Design the foot of a floor-standing painting robot. Datum: swivel axis and plinth top; x forward, y left, z up, in mm.
- Plinth: M20 anchors on 385 × 320 and 250 × 400 (x × y).
- Swivel reducer: 260 spigot, face at z 112, nine M16 threads facing down on 210, first at 20°. It brings 4,900 N m about the axis and 7,790 N m of tilt. A 114 cable flange hangs 6 below it; a 22 cable trunk enters from behind. Its 345 case turns between z 160 and 195. Its grease drains from the face at (0, −118).
- Stop lever, 36 thick: underside z 190, on a 28 pin at x −332, swinging 18° each way. Its flanks, 27.7 from the pin and tapering 8°, then press 70 × 40 × 40 pads centred 57 from the pin, with up to 150 kN in a crash. Pads have two M6 threads, 28 apart.
- Connector panel, 246 × 176: x −380, centre z 96.
- Turning head: beyond 235 from the axis, it sweeps past from z 232 up. At zero, an 8 pin drops through it into the base at (−205, −62).
- Inside: M6 threads for an earth screw and the trunk's clip.
Washed-down booth; 300 a year.

The base must carry tilt and torque into the anchors, let cables in from behind and take the lever's blow. One cored casting in ductile iron does all three, and 300 a year pays for its pattern.

A 24 mm deck carries the reducer. Nine M16 screws come up from the cellar below; the tilt puts 4 × 7,790 / (9 × 0.21) = 16.5 kN on the worst one. The deck's 124 mm opening passes the cable flange, and a tunnel leads the trunk from the connector box. The drum's well leaves at least 4 mm round the turning case.

The box's roof is 46 mm thick under the lever, so that the pin sits 38 mm deep. The pad lugs are 37 to 47 mm thick at the foot and 21 at the crest, as their bending moment falls. They face each other, so the pad screws enter through counterbores from outside. A crash puts an estimated 300 MPa on their roots. The common grade EN-GJS-400-15 yields at about 250 MPa, so it would give there. The base is therefore cast in EN-GJS-500-14, which yields at about 390 MPa in walls this thick, 1.3 times the estimate.

CAD program (CadQuery, mm):

```python
"""Base, cast in ductile iron EN-GJS-500-14: the roots of the lever's lugs need its yield strength."""

import math
import cadquery as cq

FRONT, BACK, LEFT, RIGHT, UP, DOWN = (1, 0, 0), (-1, 0, 0), (0, 1, 0), (0, -1, 0), (0, 0, 1), (0, 0, -1)
PITCH = {3: 0.5, 4: 0.7, 5: 0.8, 6: 1, 8: 1.25, 10: 1.5, 12: 1.75, 16: 2}  # ISO 261, coarse
CLEARANCE = {3: 3.4, 4: 4.5, 5: 5.5, 6: 6.6, 8: 9, 10: 11, 12: 13.5, 16: 17.5, 20: 22}  # ISO 273, medium


def polar(radius, angle, centre=(0, 0)):
    return centre[0] + radius * math.cos(math.radians(angle)), centre[1] + radius * math.sin(math.radians(angle))


def circle_of(d, count, start=0, centre=(0, 0)):
    return [polar(d / 2, start + 360 * k / count, centre) for k in range(count)]


def swung(corners, angle, centre=(0, 0)):
    """Corners (u, v) or (u, v, radius), turned about the origin and moved to a centre."""
    return [(*polar(v, angle + 90, polar(u, angle, centre)), *rest) for u, v, *rest in corners]


def corners_of(u, v):
    return [(u, v), (-u, v), (-u, -v), (u, -v)]


def on_x(x, spots):
    return [(x, y, z) for y, z in spots]


def on_z(z, spots):
    return [(x, y, z) for x, y in spots]


SWIVEL_BUFFER = (70, 40, 40)
BUFFER_SPOTS = [(-14, 0), (14, 0)]
STOCK, DRAFT, EDGE = 3, 1.5, 0.5  # machining stock and draft of castings; lead-in chamfer
PORT_SEAT = (20, 4)
SWIVEL_CARRIER_SPOTS = circle_of(210, 9, 20)
SWIVEL_SUMP = (0, -118)  # where the grease leaves the carrier's underside
CLIP_SPOT = (-240, -22)
FOOT, FOOT_HEIGHT, FOOT_RADIUS, BASE_PARTING = 455, 32, 85, 6
DRUM_FOOT_D, DRUM_TOP_D, DRUM_BORE, DRUM_HEIGHT, BASE_HEIGHT = 396, 378, 354, 184, 186
DECK_UNDER, DECK, DECK_HOLE, CELLAR_D, TUNNEL_END = 88, 112, 124, 356, -200
NECK_WIDTH, BOX_WIDTH, BOX_FRONT, BOX_BACK, BOX_WALL = 214, 256, -255, -380, 11
BOX_MOUTH, PANEL_Z = (216, 146), 96
DRUM_RIB_ANGLES, DRUM_RIB_FOOT, DRUM_RIB_WIDTH = (-45, 45), 222, 20
NOTCH_ENDS, NOTCH_WIDTH, NOTCH_DEPTH = (CELLAR_D / 2 - 2, FOOT / 2 + 2), 20, 4  # they drain the cellar
SWIVEL_ZERO = (-205, -62)
LEVER_X, LEVER_Z, LEVER_SWING = -332, 190, 18
LEVER_HUB, LEVER_NECK, LEVER_THICKNESS = 56, (112, 12), 36
LEVER_BORE, LEVER_SEAT, LEVER_BOSS_D = 28, 40, 60
ROOF_BACK, ROOF_UNDER = -353, 140  # the box's roof is thick under the stop
LEVER_TAPER = math.degrees(math.atan((LEVER_HUB / 2 - LEVER_NECK[1]) / LEVER_NECK[0]))
LEVER_LUG_ANGLE = 90 + LEVER_SWING - LEVER_TAPER  # square to the swung lever's flank
LEVER_LUG_FACE = polar(LEVER_HUB / 2, LEVER_TAPER)[0] + SWIVEL_BUFFER[2]
LEVER_LUG_ARM, LEVER_LUG_WIDTH, LEVER_LUG_HEIGHT, LEVER_LUG_FOOT, LEVER_LUG_CREST = 57, 74, 42, (39, 51), 22
LEVER_PAD_GRIP, LEVER_PAD_SEAT = 24, (11, 13)  # the lugs face each other, so drill and driver come from outside
GREASE_OUTLET, EARTH_BOSS = (0, -191, (DECK_UNDER + DECK) / 2), (TUNNEL_END - 3, -60, 102)
PANEL_SPOTS = [*corners_of(116, 45), *corners_of(60, 81)]


def outline(corners, plane="XY", offset=0):
    """A closed wire round corners (u, v) or (u, v, radius)."""
    turns = []
    for before, corner, after in zip(corners[-1:] + corners[:-1], corners, corners[1:] + corners[:1]):
        here = cq.Vector(*corner[:2])
        if len(corner) == 2:
            turns.append((here,))
            continue
        a, b = ((cq.Vector(*p[:2]) - here).normalized() for p in (before, after))
        half = a.getAngle(b) / 2
        leg, bulge = corner[2] / math.tan(half), corner[2] / math.sin(half) - corner[2]
        turns.append((here + a * leg, here + (a + b).normalized() * bulge, here + b * leg))
    path = cq.Workplane(plane).workplane(offset=offset).moveTo(turns[0][0].x, turns[0][0].y)
    for k, turn in enumerate(turns):
        if k:
            path = path.lineTo(turn[0].x, turn[0].y)
        if len(turn) == 3:
            path = path.threePointArc(turn[1], turn[2])
    return path.close()


def box_of(u0, u1, v0, v1, radius):
    return [(u, v, radius) if radius else (u, v) for u, v in ((u0, v0), (u1, v0), (u1, v1), (u0, v1))]


def centred(size, radius, centre=(0, 0)):
    return box_of(centre[0] - size[0] / 2, centre[0] + size[0] / 2, centre[1] - size[1] / 2, centre[1] + size[1] / 2, radius)


def tapered(plans, *heights):
    """A body that runs straight from one outline in (x, y) to another."""
    wires = [outline(corners, "XY", z).val() for corners, z in zip(plans, heights)]
    return cq.Workplane(obj=cq.Solid.makeLoft(wires, True))


def spun(corners):
    """A (radius, z) outline turned about Z."""
    return outline(corners, "XZ").revolve(360, (0, 0), (0, 1))


def drill(spots, out, d, depth, seat=()):
    """Like holes. They start at `spots`, and `out` points out of the metal; a counterbore (diameter, height) stands on each spot."""
    plane = cq.Plane(spots[0], normal=out)
    points = [plane.toLocalCoords(cq.Vector(spot)) for spot in spots]
    tool = cq.Workplane(plane).pushPoints(points).circle(d / 2).extrude(-depth)
    if seat:
        tool = tool.union(cq.Workplane(plane).pushPoints(points).circle(seat[0] / 2).extrude(seat[1]))
    return tool


def tapped(spots, out, size, length, blind=True, seat=()):
    """Threads are plain, at their major diameter."""
    tool = drill(spots, out, size, length, seat)
    if blind:
        core = round(size - PITCH[size] + 0.01, 1)
        tool = tool.union(drill(spots, out, core, length + 3 * PITCH[size]))
    return tool


def lever_pad(way):
    """Counterbored clearance holes for an oblong stop pad, from the back of its drafted lug."""
    angle, lean = way * LEVER_LUG_ANGLE, math.tan(math.radians(DRAFT))
    z = LEVER_Z + LEVER_THICKNESS / 2
    out = cq.Vector(*polar(1, angle), -lean).normalized()
    face = LEVER_LUG_FACE + (z - BASE_HEIGHT) * lean
    starts = swung([(face, u - way * LEVER_LUG_ARM) for u, _ in BUFFER_SPOTS], angle, (LEVER_X, 0))
    spots = [(cq.Vector(x, y, z) + out * LEVER_PAD_GRIP).toTuple() for x, y in starts]
    return drill(spots, out, CLEARANCE[6], LEVER_PAD_GRIP, LEVER_PAD_SEAT)


def fit_bore(d, depth):
    """A machined round seat with a lead-in chamfer. Its floor lies at z = 0."""
    r = d / 2
    return spun([(0, 0), (r, 0), (r, depth - EDGE), (r + EDGE, depth), (0, depth)])


def base_outside():
    foot = centred((FOOT, FOOT), FOOT_RADIUS)
    part = outline(foot, "XY", BASE_PARTING).extrude(FOOT_HEIGHT - BASE_PARTING, taper=3).faces(">Z").edges().fillet(4)
    part = part.union(outline(foot, "XY", BASE_PARTING).extrude(-BASE_PARTING - STOCK, taper=3))

    # drum, with a fillet where it meets the foot
    r = DRUM_FOOT_D / 2 + 2
    part = (
        part.union(spun([(0, BASE_PARTING), (DRUM_FOOT_D / 2, BASE_PARTING), (DRUM_TOP_D / 2, DRUM_HEIGHT, 3), (0, DRUM_HEIGHT)]))
        .edges(cq.selectors.BoxSelector((-r, -r, FOOT_HEIGHT - 1), (r, r, FOOT_HEIGHT + 1), boundingbox=True))
        .fillet(10)
    )

    # neck and connector box
    neck = (
        outline(box_of(BOX_FRONT - 20, -120, -NECK_WIDTH / 2, NECK_WIDTH / 2, 0), "XY", BASE_PARTING)
        .extrude(BASE_HEIGHT - BASE_PARTING - 14, taper=DRAFT)
        .faces(">Z").edges().fillet(12)
    )
    box = (
        outline(box_of(BOX_BACK - 30, BOX_FRONT + 12, -BOX_WIDTH / 2, BOX_WIDTH / 2, 16), "XY", BASE_PARTING)
        .extrude(BASE_HEIGHT - BASE_PARTING, taper=1.2)
        .faces(">Z").edges().fillet(6)
    )
    part = part.union(neck).union(box)

    for spot, d, top in (((LEVER_X, 0), LEVER_BOSS_D, LEVER_Z + 2), (SWIVEL_ZERO, 26, BASE_HEIGHT)):
        start = BASE_HEIGHT - 20
        boss = cq.Solid.makeCone(d / 2, d / 2 - 1, top - start, cq.Vector(*spot, start), cq.Vector(*UP))
        part = part.union(cq.Workplane(obj=boss))

    # buttressed lugs for the stop lever's pads
    face, slope, sunk = LEVER_LUG_FACE, math.tan(math.radians(DRAFT)), 6
    for way in (1, -1):
        plans = []
        for height, (front, back) in ((-sunk, LEVER_LUG_FOOT), (LEVER_LUG_HEIGHT, [LEVER_LUG_CREST] * 2)):
            near, far = (-way * (LEVER_LUG_ARM + side * (LEVER_LUG_WIDTH / 2 - height * slope)) for side in (-1, 1))
            plan = [(face + height * slope, near, 3), (face + back, near, 5), (face + front, far, 5), (face + height * slope, far, 3)]
            plans.append(swung(plan, way * LEVER_LUG_ANGLE, (LEVER_X, 0)))
        part = part.union(tapered(plans, BASE_HEIGHT - sunk, BASE_HEIGHT + LEVER_LUG_HEIGHT))

    # ribs between drum and foot
    r, half = DRUM_TOP_D / 2, DRUM_RIB_WIDTH / 2
    for angle in DRUM_RIB_ANGLES:
        plans = box_of(r - 9, DRUM_RIB_FOOT, -half, half, 5), box_of(r - 9, r + 6, 3 - half, half - 3, 5)
        part = part.union(tapered([swung(plan, angle) for plan in plans], FOOT_HEIGHT - 2, DRUM_HEIGHT - 6))

    well = [(0, DECK + 5), (DRUM_BORE / 2 - 2, DECK + 5, 8), (DRUM_BORE / 2 + 1, BASE_HEIGHT), (0, BASE_HEIGHT)]
    return part.cut(spun(well))


def base_room():
    """The cellar under the deck, the cable tunnel and the connector box"""
    cellar = [(0, -STOCK), (CELLAR_D / 2, -STOCK), (CELLAR_D / 2 - 4, DECK_UNDER, 14), (DECK_HOLE / 2 + 1, DECK_UNDER, 6), (DECK_HOLE / 2, DECK + 5), (0, DECK + 5)]
    inner, floor = NECK_WIDTH / 2 - BOX_WALL - 4, BASE_PARTING + BOX_WALL
    room = (
        spun(cellar)
        .union(outline(box_of(-inner + 10, inner - 10, floor, DECK_UNDER - 4, 12), "YZ", -130).extrude(-90))
        .union(outline(box_of(-inner, inner, floor, BASE_HEIGHT - 14 - BOX_WALL, 10), "YZ", TUNNEL_END).extrude(-70))
    )
    inner = BOX_WIDTH / 2 - BOX_WALL - 3
    room = (
        room
        .union(outline(box_of(-inner, inner, floor, BASE_HEIGHT - BOX_WALL, 8), "YZ", BOX_FRONT - 4).extrude(BOX_BACK + 24 - BOX_FRONT))
        .union(outline(centred(BOX_MOUTH, 8, (0, PANEL_Z)), "YZ", BOX_BACK - STOCK).extrude(30 + STOCK))
    )
    roof = (
        outline(box_of(ROOF_BACK, BOX_FRONT + 6, -BOX_WIDTH / 2, BOX_WIDTH / 2, 0), "XY", BASE_HEIGHT)
        .extrude(ROOF_UNDER - BASE_HEIGHT)
        .faces("<Z").edges().fillet(6)
    )
    x, y, z = EARTH_BOSS
    earth_boss = cq.Solid.makeCone(12, 11, 6, cq.Vector(x + 4, y, z), cq.Vector(*BACK))
    return room.cut(roof).cut(cq.Workplane(obj=earth_boss))


# underside, datum edge and panel face
machined = cq.Workplane("XY", origin=(BOX_BACK, 0, 0)).box(FOOT / 2 - STOCK - BOX_BACK, FOOT + 4, 300, centered=(False, True, False))
part = base_outside().intersect(machined).cut(base_room())

# reducer seat, lever face and lever seat
part = (
    part.cut(fit_bore(260, 5).translate((0, 0, DECK)))
    .cut(cq.Workplane("XY", origin=(LEVER_X, 0, LEVER_Z)).circle(LEVER_BOSS_D / 2 + 1).extrude(3))
    .cut(fit_bore(LEVER_BORE, LEVER_SEAT).translate((LEVER_X, 0, LEVER_Z - LEVER_SEAT)))
)

holes = {
    "anchor": drill(on_z(FOOT_HEIGHT - 2, corners_of(192.5, 160) + corners_of(125, 200)), UP, CLEARANCE[20], FOOT_HEIGHT - 2, (40, 4)),
    "carrier": drill(on_z(DECK_UNDER + 2, SWIVEL_CARRIER_SPOTS), DOWN, CLEARANCE[16], DECK - DECK_UNDER - 2, (28, 3)),
    "drains": drill(on_z(DECK + 5, circle_of(310, 8, 22.5)), UP, 7, DECK + 5 - DECK_UNDER),
    "left pad": lever_pad(1),
    "right pad": lever_pad(-1),
    "grease outlet": tapped([GREASE_OUTLET], RIGHT, 10, 14, False, PORT_SEAT).union(
        drill([GREASE_OUTLET], RIGHT, 8.5, SWIVEL_SUMP[1] - GREASE_OUTLET[1] + 5)
    ),
    "grease way": drill([(*SWIVEL_SUMP, DECK)], UP, 8, DECK - GREASE_OUTLET[2]),
    "zero pin": drill([(*SWIVEL_ZERO, BASE_HEIGHT)], UP, 8, 14),
    "clip": tapped([(*CLIP_SPOT, BASE_PARTING)], DOWN, 6, BOX_WALL, False),
    "earth": tapped([EARTH_BOSS], BACK, 6, 12, seat=(26, 3)),  # its face is masked when the base is painted
    "panel": tapped(on_x(BOX_BACK, [(y, PANEL_Z + z) for y, z in PANEL_SPOTS]), BACK, 5, 12),
}
for tool in holes.values():
    part = part.cut(tool)

inner, outer = NOTCH_ENDS
notch = cq.Workplane("XY").center((inner + outer) / 2, 0).slot2D(outer - inner + NOTCH_WIDTH, NOTCH_WIDTH).extrude(NOTCH_DEPTH)
for angle in (0, 270):
    part = part.cut(notch.rotate((0, 0, 0), (0, 0, 1), angle))

result = part
```
